This wheel drives the forearm roll of a welding robot. It takes its motion from a motor pinion and passes it to the input shaft of a hollow 50:1 reducer.

The pinion has 24 teeth, module 1.5, 20° pressure angle and a 14 mm face; its axis is 45 mm from the wheel's. The reducer's input shaft is 42 mm in diameter and ends in a flat face with six M3 threads, 5.5 deep, on a 35.5 circle. A fixed clearance is needed in the middle: a 25 mm tube with cables runs through and turns at another speed.

The forearm's peak torque is 98 N m, and the wheel turns at up to 3,300 rpm, in grease. Play at the forearm should stay below 0.01°. 300 a year.

Centres of 45 mm at module 1.5 call for 60 teeth in all, so the wheel gets 36 and gears down by 1.5. Its face matches the pinion's 14 mm.

The load is small: with the reducer about 70% efficient, 98 / 50 / 0.7 = 2.8 N m, or 104 N at the pitch circle. Wear at 3,300 rpm matters more, so the wheel is 16MnCr5, hobbed and case-hardened. Each tooth is 0.06 mm thin. With the pinion made alike, the play is 0.12 / 27 / 50 rad, about 0.005° at the forearm.

A recess of 42 mm, 2 deep, centres the wheel on the shaft and is ground after hardening. It leaves about 4 mm of rim under the teeth. The 12 mm web behind it takes six M3 screws, and a 29 mm bore clears the cable tube by 2 mm all round.

In a plain inner corner, grinding leaves a radius of up to about 0.3 mm, which can keep the shaft's end off the floor. So a relief is turned into the corner before hardening: 1 mm wide and 0.5 deep in the floor, 0.5 wide and 0.3 deep in the wall. The wall needs its share because the grinding wheel can't run past the floor. Between relief and lead-in, 2 - 0.5 - 0.6 = 0.9 mm of wall is left to centre the wheel, while the floor holds it square. The rim is 3.8 mm thick at the relief.

The part in build123d (millimetres):

```python
"""J4 gear."""

import math
from typing import NamedTuple
from build123d import *

PITCH = {3: 0.5, 4: 0.7, 5: 0.8, 6: 1, 8: 1.25, 10: 1.5, 12: 1.75, 16: 2, 20: 2.5}
TAP_DRILL = {3: 2.5, 4: 3.3, 5: 4.2, 6: 5, 8: 6.8, 10: 8.5, 12: 10.2, 16: 14, 20: 17.5}
CLEAR = {3: 3.4, 4: 4.5, 5: 5.5, 6: 6.6, 8: 9, 10: 11, 12: 13.5, 16: 18}
LEAD_IN = 0.6  # chamfer of seats and spigots
RING_LEAD, RING_LEAD_ANGLE = 2.5, 30  # lead-in of the bores that an O-ring slides into
MIDDLE = [(0, 0)]


def top(z, x=0, y=0):
    return Plane((x, y, z), (1, 0, 0), (0, 0, 1))


def under(z, x=0, y=0):
    return Plane((x, y, z), (1, 0, 0), (0, 0, -1))


def polar(r, angle):
    return r * math.cos(math.radians(angle)), r * math.sin(math.radians(angle))


def circle_of(pcd, count, start=0):
    return [polar(pcd / 2, start + 360 * k / count) for k in range(count)]


class Holes(NamedTuple):
    """Like holes in one face, whose z points out of the metal."""

    face: Plane
    spots: list
    d: float
    depth: float
    kind: str = "drilled"  # or tapped, reamed, seat (a close bore with a lead-in), ringed (a seat for an O-ring), pocket
    through: bool = False

    @property
    def lead(self):
        """Width and depth of the chamfer at the mouth."""
        return {"seat": (LEAD_IN, LEAD_IN), "ringed": (RING_LEAD * math.tan(math.radians(RING_LEAD_ANGLE)), RING_LEAD)}.get(self.kind)

    @property
    def drill_depth(self):
        return self.depth + 2 * PITCH[self.d] if self.kind == "tapped" and not self.through else self.depth

    def places(self, above=0):
        return [self.face.location * Pos(x, y, above) for x, y in self.spots]


def clearance(face, spots, m, depth):
    return Holes(face, spots, CLEAR[m], depth, "drilled", True)


def seat(face, d, depth, spots=MIDDLE):
    return Holes(face, spots, d, depth, "seat")


def pocket(face, d, depth, spots=MIDDLE):
    return Holes(face, spots, d, depth, "pocket")


def cut(*groups):
    """Takes groups of holes out of the part that is being built. Through holes run out 1 past their depth."""
    for holes in groups:
        r, end = holes.d / 2, holes.depth + holes.through
        wall = [(r + holes.lead[0], 0), (r, -holes.lead[1])] if holes.lead else [(r, 0)]
        wall.append((r, -end))
        if holes.drill_depth > holes.depth:
            wall += [(TAP_DRILL[holes.d] / 2, -end), (TAP_DRILL[holes.d] / 2, -holes.drill_depth)]
        tool = Solid.revolve(Face(Wire.make_polygon([(x, 0, z) for x, z in [(0, 0), *wall, (0, wall[-1][1])]])), 360, Axis.Z)
        with Locations(*holes.places()):
            add(tool, mode=Mode.SUBTRACT)


def teeth(module, count, backlash):
    """An involute spur wheel, 20 degrees, with a tooth on +x."""
    r = module * count / 2
    base, root, tip = r * math.cos(math.radians(20)), r - 1.25 * module, r + module
    involute = lambda angle: math.tan(angle) - angle
    half = lambda at: math.degrees((math.pi * module / 2 - backlash) / (2 * r) + involute(math.radians(20)) - involute(math.acos(min(base / at, 1))))
    foot = max(base, r - 0.9 * module)
    radii, edges = [foot, (foot + tip) / 2, tip], []
    heel = half(foot) + math.degrees(0.13 * module / root)
    for k in range(count):
        a, step = 360 * k / count, 360 / count
        edges += [
            Edge.make_line(polar(root, a - heel), polar(foot, a - half(foot))),
            Edge.make_three_point_arc(*[polar(at, a - half(at)) for at in radii]),
            Edge.make_three_point_arc(*[polar(tip, a + s * half(tip)) for s in (-1, 0, 1)]),
            Edge.make_three_point_arc(*[polar(at, a + half(at)) for at in radii[::-1]]),
            Edge.make_line(polar(foot, a + half(foot)), polar(root, a + heel)),
            Edge.make_three_point_arc(polar(root, a + heel), polar(root, a + step / 2), polar(root, a + step - heel)),
        ]
    return Face(Wire(edges))


J4_MODULE = 1.5
J4_GEAR_Z = 36
BACKLASH = 0.06  # off each wheel's tooth
J4_INPUT_D = 42
J4_INPUT_BORE = 29
J4_INPUT_SPOTS = circle_of(35.5, 6)
J4_GEAR_W, J4_GEAR_WEB = 14, 12
FLOOR_RELIEF, WALL_RELIEF = (1, 0.5), (0.5, 0.3)  # width and depth of the grinding relief in the recess's corner, turned before hardening
J4_GEAR_HOLES = clearance(under(0), J4_INPUT_SPOTS, 3, J4_GEAR_WEB)

with BuildPart() as gear:
    extrude(teeth(J4_MODULE, J4_GEAR_Z, BACKLASH), J4_GEAR_W, dir=(0, 0, 1))
    cut(seat(top(J4_GEAR_W), J4_INPUT_D, J4_GEAR_W - J4_GEAR_WEB), pocket(top(J4_GEAR_W), J4_INPUT_BORE, J4_GEAR_W), J4_GEAR_HOLES)
    with BuildSketch(top(J4_GEAR_WEB - FLOOR_RELIEF[1])):
        Circle(J4_INPUT_D / 2 + WALL_RELIEF[1])
        Circle(J4_INPUT_D / 2 - FLOOR_RELIEF[0], mode=Mode.SUBTRACT)
    extrude(amount=FLOOR_RELIEF[1] + WALL_RELIEF[0], mode=Mode.SUBTRACT)

result = gear.part
```
